We need a screw that does two jobs at once: it holds an end cap to a cylinder's aluminium body, and it gives the customer's M6 mounting screw something to bite on. There are eight in each cylinder, so 8,000 a year.

Datum is the cap's outer face. From there a counterbore runs 22.2 mm deep, 11 mm across. Below it is a 6.6 mm hole through the remaining 7.8 mm (front cap) or 8.8 mm (rear cap), then an M6 thread in the body, 18 mm deep. The customer's screw enters up to 16 mm from the outer face. Nothing may stand above that face.

Four screws share 6,020 N, so each sees 1,505 N in repeated pulls. Tightening torque is 8 N m, from outside. The halls are dry.

At 8,000 a year this is a cold headed part. I use 23MnB4 wire, form head and socket, roll the outer thread, tap the head, harden to 8.8 and zinc plate.

The head is 10 mm across and 22 mm long, so it fills the counterbore and ends 0.2 mm below the face. The M6 shank is also 22 mm, which puts 14.2 mm into the body at the front and 13.2 mm at the rear. Both exceed two diameters, as soft aluminium needs, and both stay clear of the thread's end.

The 6 mm hexagon socket is as wide across its flats as the M6 thread, so it removes the first 4 mm of it. That leaves 12 mm of thread down to 16 mm, again two diameters. The tapping drill stops at 18 mm, which keeps 2.5 mm of solid head beneath its point. The pull of 1,505 N gives 75 MPa in the shank.

The corner under the head has a radius of 0.25 mm, as is usual on M6 socket screws, because repeated pulls start a crack in a sharp one. At 6.5 mm across, the radius still enters the 6.6 mm hole.

The model, in CadQuery:

```python
"""Cap screw. z = 0 is the underside of its head, 22.2 mm below the cap's outer face; z points outward."""

from math import cos, radians, tan
import cadquery as cq

EDGE = 0.3
M6, M6_CORE = 6, 5  # ISO 15552 RT
HEAD_D = 10
HEAD_L, SHANK_L = 22, 22
HEAD_ROOT_R = 0.25  # against cracks from repeated pulls; enters the cap's 6.6 hole
SOCKET_AF, SOCKET_DEPTH = 6, 4
MOUNT_THREAD_L = 16  # ISO 15552 BG
MOUNT_DRILL_L = 18
SHANK_CHAMFER = 0.6

point = M6_CORE / 2 * tan(radians(31))
screw = (
    cq.Workplane("XZ")
    .moveTo(0, -SHANK_L)
    .lineTo(M6 / 2 - SHANK_CHAMFER, -SHANK_L)
    .lineTo(M6 / 2, -SHANK_L + SHANK_CHAMFER)
    .lineTo(M6 / 2, -HEAD_ROOT_R)
    .tangentArcPoint((M6 / 2 + HEAD_ROOT_R, 0), relative=False)
    .lineTo(HEAD_D / 2 - EDGE, 0)
    .lineTo(HEAD_D / 2, EDGE)
    .lineTo(HEAD_D / 2, HEAD_L - EDGE)
    .lineTo(HEAD_D / 2 - EDGE, HEAD_L)
    .lineTo(M6 / 2, HEAD_L)
    .lineTo(M6 / 2, HEAD_L - MOUNT_THREAD_L)
    .lineTo(M6_CORE / 2, HEAD_L - MOUNT_THREAD_L)
    .lineTo(M6_CORE / 2, HEAD_L - MOUNT_DRILL_L)
    .lineTo(0, HEAD_L - MOUNT_DRILL_L - point)
    .close()
    .revolve(360, (0, 0), (0, 1))
)
socket = (
    cq.Workplane("XY", origin=(0, 0, HEAD_L))
    .polygon(6, SOCKET_AF / cos(radians(30)))
    .extrude(-SOCKET_DEPTH)
)

result = screw.cut(socket)
```
